An underwater vehicle needs a streamlined, buoyant hump on its flat deck, to carry two optical units. Two a year.

Take the forward pair of your studs as x = 0, aft positive, and the deck as z = 0. M10 studs stand at x = 0 and 850, y = ±100, and end at z = 113. Each takes a 34 mm washer, springs and a nut, 29.4 high, pressing with 1,000 N. The deck is free from x = −560 to 1,410 and 384 wide, but for nut pockets, 44 across, at x = −480 and 1,330, y = ±100, which must stay open.

An optical modem at x = 202 screws into a threaded bush, 40 across and 30 long; its 15 mm plug must pass down to the deck. At x = 355 an emitter stands on a foot 124 square, its upright corners rounded to 12, and 122 high. The foot has M8 threads in its port and starboard sides, 35 ahead and aft of its middle, at z = 35.

Speed 3 knots, depth 2,000 m.

Syntactic foam, routed and painted, gives shape and lift in one piece. About 46 litres lift 29 kg.

The emitter's foot sets the height of 122, flush with its top. In plan the hump is 300 wide with long elliptic ends, and its top slopes down fore and aft. The slopes stop 2 above the deck, because a feather edge in foam would crumble.

The stud nuts sit in 44 mm pockets with their floor at z = 78, so the studs end below the skin, even at the aft pair where the top already falls. Their holes are 18. The studs are 850 apart, and 0.5% of shrink at depth moves each by 2.1, inside the 4 of room.

The foot drops into a well 126 square, 1 clear all round. Four M8 screws come through the sides to hold and centre it, from 20 mm pockets with 59 of foam under their heads. The modem's bush is glued into a 40.2 seat over a 20 mm hole for its plug.

The part in CadQuery (millimetres):

```python
"""Hump. Here x runs aft from the vehicle's nose and z up from the hull's axis, so the brief's datum lies at x = 1471, z = 387; port is -y."""

import cadquery as cq

DECK_Z = 387
CUTTER_R = 11  # inside corners of pockets in the foam
STUD_Y = 100
STUD_HOLE = 18
STUD_POCKET = 44
HUMP_NUT_Z = 465
CABLE_HOLE = 20
HUMP_X, HUMP_TOP, HUMP_LAND = (989, 1373, 2304, 2844), 509, 2
HUMP_W, HUMP_BOW, HUMP_STERN = 300, 600, 700  # width, and length of its elliptic ends
BULKHEADS_X = (836, 2956)
MID_X = sum(BULKHEADS_X) / 2
POD_GAP = 590
SADDLES_AT = (130, 610)
BUSH_D = 40
BUSH_L = 30
MODEM_X = 1673
EMITTER_X = 1826
EMITTER_SCREW = (35, 422)
EMITTER_SEAT_Y = 122
EMITTER_POCKET = 20
GUARD_CAP_W = 124
EMITTER_WELL = GUARD_CAP_W + 2  # in the hump, with room round the emitter's foot for paint and for the foam to shrink
CLEAR = {3: 3.4, 4: 4.5, 5: 5.5, 6: 6.6, 8: 9, 10: 11, 12: 13.5}
BOTH = (1, -1)
RIBS_X = sorted(MID_X + s * (POD_GAP / 2 + d) for s in BOTH for d in SADDLES_AT)

HUMP_SIDE = [(HUMP_X[0], DECK_Z + HUMP_LAND), (HUMP_X[1], HUMP_TOP), (HUMP_X[2], HUMP_TOP), (HUMP_X[3], DECK_Z + HUMP_LAND)]
STUDS = [(x, s * STUD_Y) for x in RIBS_X[1:3] for s in BOTH]
EMITTER_SCREWS = [(e * EMITTER_SCREW[0], 0) for e in BOTH]


def hump_plan():
    return (
        cq.Workplane("XY", origin=(0, 0, DECK_Z))
        .moveTo(HUMP_X[0] + HUMP_BOW, HUMP_W / 2)
        .ellipseArc(HUMP_BOW, HUMP_W / 2, 90, 270)
        .lineTo(HUMP_X[3] - HUMP_STERN, -HUMP_W / 2)
        .ellipseArc(HUMP_STERN, HUMP_W / 2, -90, 90)
        .close()
    )


def make_hump():
    side = (
        cq.Workplane("XZ")
        .polyline([
            (HUMP_X[0] - 5, DECK_Z - 5),
            (HUMP_X[3] + 5, DECK_Z - 5),
            (HUMP_X[3] + 5, HUMP_SIDE[3][1]),
            *reversed(HUMP_SIDE),
            (HUMP_X[0] - 5, HUMP_SIDE[0][1]),
        ])
        .close()
        .extrude(HUMP_W, both=True)
    )
    hump = hump_plan().extrude(HUMP_TOP - DECK_Z + 10).intersect(side)

    # stud pockets and holes
    nuts = cq.Workplane("XY", origin=(0, 0, HUMP_NUT_Z)).pushPoints(STUDS)
    hump = hump.cut(nuts.circle(STUD_POCKET / 2).extrude(100))
    nuts = cq.Workplane("XY", origin=(0, 0, HUMP_NUT_Z)).pushPoints(STUDS)
    hump = hump.cut(nuts.circle(STUD_HOLE / 2).extrude(DECK_Z - HUMP_NUT_Z))

    # bush seat and cable hole
    bush = cq.Workplane("XY", origin=(MODEM_X, 0, HUMP_TOP)).circle((BUSH_D + 0.2) / 2).extrude(-BUSH_L)
    cable = cq.Workplane("XY", origin=(MODEM_X, 0, HUMP_TOP - BUSH_L)).circle(CABLE_HOLE / 2).extrude(DECK_Z - HUMP_TOP + BUSH_L)
    hump = hump.cut(bush).cut(cable)

    # emitter well
    well = (
        cq.Workplane("XY", origin=(EMITTER_X, 0, 0))
        .box(EMITTER_WELL, EMITTER_WELL, 600, centered=(True, True, False))
        .edges("|Z")
        .fillet(CUTTER_R)
    )
    hump = hump.cut(well)

    # emitter screws, from both sides
    for s in BOTH:
        seat = cq.Plane(origin=(EMITTER_X, s * EMITTER_SEAT_Y, EMITTER_SCREW[1]), xDir=(1, 0, 0), normal=(0, -1, 0))
        heads = cq.Workplane(seat).pushPoints(EMITTER_SCREWS).circle(EMITTER_POCKET / 2).extrude(-s * 100)
        shanks = cq.Workplane(seat).pushPoints(EMITTER_SCREWS).circle(CLEAR[8] / 2).extrude(s * (EMITTER_SEAT_Y - EMITTER_WELL / 2))
        hump = hump.cut(heads).cut(shanks)
    return hump


result = make_hump()
```
